This bracket holds a position switch on an air cylinder and can be slid along to set the switching point. Datum: the cylinder's axis; y across, z up.

- Tube: 22 mm outside. Tie rod: 3.5 mm, at y = −10.25, z = 10.25.
- Switch: 26 long, 10 wide, 9.5 high, lying on the tube at z = 11, centred on y = −2. A lamp 4.8 mm wide stands 2.2 mm above its top centre and must be visible. An M3 × 5 set screw keeps it from shifting.
- Clamp: a steel jaw, 8.8 wide and 3 thick, reaches under the rod from y = −19.5, its top at z = 8.5. An M3 × 14 cap screw at y = −15.5, its head seated at z = 16, pulls it up with 1.7 kN. The jaw's foot bears on the tube below the rod, from z = 5.5 down to 2.5, and so keeps the bracket from swinging up.

One of them works in a slot 42 mm wide, centred on the axis. Stay below z = 30. We build 900 a year.

The clamp must grip the rod, not just close on the bracket. So the jaw's outer end meets a 1 mm wide heel set at z = 8.6, 0.1 mm above the jaw: the jaw touches the rod first, and the screw then levers it tight. The rod lies in a slot 3.6 mm wide whose top is at z = 12, level with the rod's.

The switch sits in a pocket 10.3 mm wide with its roof at z = 20.5, so it just fits between roof and tube. The roof is 2.5 mm thick, with a 5.6 mm window over the lamp. A tab on the far side gives the set screw 5 mm of thread.

I mill it from 6061-T6: outline and underside in one set-up, the top in a second, the set screw's hole in a third. The lug that carries the clamp screw is 9.2 mm wide and ends at y = −19.5, inside the slot. Paint protects the outside. The underside, the clamp screw's seat and the set screw's thread are masked first: the rod has only 0.05 mm a side in its slot, and a coat of paint would fill that.

CAD program (CadQuery, mm):

```python
"""Switch bracket. Drawn about the cylinder's axis."""

import cadquery as cq

TUBE_OD = 22
TIE_AT, TIE_D = 10.25, 3.5
SWITCH_L = 26
SWITCH_W = 10
SWITCH_H = 9.5
SWITCH_Y, SWITCH_Z = -2, TUBE_OD / 2
BRACKET_TOP, BRACKET_NEAR, BRACKET_FAR = 23, -13.2, 5.5
SKIRT_Z, LUG_Z, RIB_Z, BACK_Z = 7.5, 9.5, 9.5, 12  # undersides; from the near side to the far they come as lug, skirt, rib and back
POCKET_NEAR, POCKET_FAR, POCKET_Z = SWITCH_Y - SWITCH_W / 2, SWITCH_Y + SWITCH_W / 2 + 0.3, SWITCH_Z + SWITCH_H
SET_M = 3
SET_Z = 16.5
ROD_SLOT_W, ROD_SLOT_Z = TIE_D + 0.1, TIE_AT + TIE_D / 2
LUG_W, LUG_Y, LUG_TOP = 9.2, -19.5, 18.7
TAB_W, TAB_Y = 17, 8.3
ROOT_R = 1.6  # roots of lug and tab
SCOOP_D, SCOOP_Y, WINDOW_D = 9.2, -14, 5.6
SCREW_Y, SCREW_Z, SCREW_HOLE_D, SCREW_WELL_D = -15.5, 16, 3.4, 6
JAW_Z = TIE_AT - TIE_D / 2
HEEL_W, HEEL_Z = 1, JAW_Z + 0.1  # the jaw is a lever: it meets the tie rod first, and the screw draws it up against this heel


def well(at, d, depth, plane="XY"):
    """A flat-bottomed hole down from the given point."""
    return cq.Workplane(plane, origin=at).circle(d / 2).extrude(-depth)


def box(x0, x1, y0, y1, z0, z1):
    return cq.Workplane("XY", origin=(x0, y0, z0)).box(x1 - x0, y1 - y0, z1 - z0, centered=False)


BRACKET_PLAN = [(SWITCH_L / 2, BRACKET_FAR), (TAB_W / 2, BRACKET_FAR), (TAB_W / 2, TAB_Y), (-TAB_W / 2, TAB_Y), (-TAB_W / 2, BRACKET_FAR), (-SWITCH_L / 2, BRACKET_FAR),
                (-SWITCH_L / 2, BRACKET_NEAR), (-LUG_W / 2, BRACKET_NEAR), (-LUG_W / 2, LUG_Y), (LUG_W / 2, LUG_Y), (LUG_W / 2, BRACKET_NEAR), (SWITCH_L / 2, BRACKET_NEAR)]
BRACKET_R = 0.6

x = SWITCH_L / 2
bracket = (
    cq.Workplane("XY", origin=(0, 0, SKIRT_Z))
    .polyline(BRACKET_PLAN)
    .close()
    .extrude(BRACKET_TOP - SKIRT_Z)
    .edges("|Z and (not (<X or >X or <Y or >Y))")
    .fillet(ROOT_R)
    .edges("|Z and (<X or >X or <Y or >Y)")
    .fillet(BRACKET_R)
)
# underside: tie rod slot, switch pocket, and the seat of the jaw with its heel
bracket = (
    bracket
    .cut(box(-x, x, -TIE_AT, TAB_Y, SKIRT_Z, RIB_Z))
    .cut(box(-x, x, SWITCH_Y, TAB_Y, SKIRT_Z, BACK_Z))
    .cut(box(-x, x, -TIE_AT - ROD_SLOT_W / 2, -TIE_AT + ROD_SLOT_W / 2, SKIRT_Z, ROD_SLOT_Z))
    .cut(box(-x, x, POCKET_NEAR, POCKET_FAR, SKIRT_Z, POCKET_Z))
    .cut(box(-x, x, LUG_Y, BRACKET_NEAR, SKIRT_Z, HEEL_Z))
    .cut(box(-x, x, LUG_Y + HEEL_W, BRACKET_NEAR, SKIRT_Z, LUG_Z))
    .cut(box(-LUG_W / 2, LUG_W / 2, LUG_Y + HEEL_W, -TIE_AT, SKIRT_Z, LUG_Z))
)
# top: the lug's step, the scoop for the key, the screw's well and the lamp's window
bracket = (
    bracket
    .cut(box(-x, x, LUG_Y, BRACKET_NEAR, LUG_TOP, BRACKET_TOP))
    .cut(well((0, SCOOP_Y, BRACKET_TOP), SCOOP_D, BRACKET_TOP - LUG_TOP))
    .cut(well((0, SCREW_Y, LUG_TOP), SCREW_WELL_D, LUG_TOP - SCREW_Z))
    .cut(well((0, SCREW_Y, LUG_TOP), SCREW_HOLE_D, LUG_TOP - SKIRT_Z))
    .cut(well((0, SWITCH_Y, BRACKET_TOP), WINDOW_D, BRACKET_TOP - POCKET_Z))
    .cut(well((0, TAB_Y, SET_Z), SET_M, TAB_Y - POCKET_FAR, "ZX"))
)

result = bracket
```
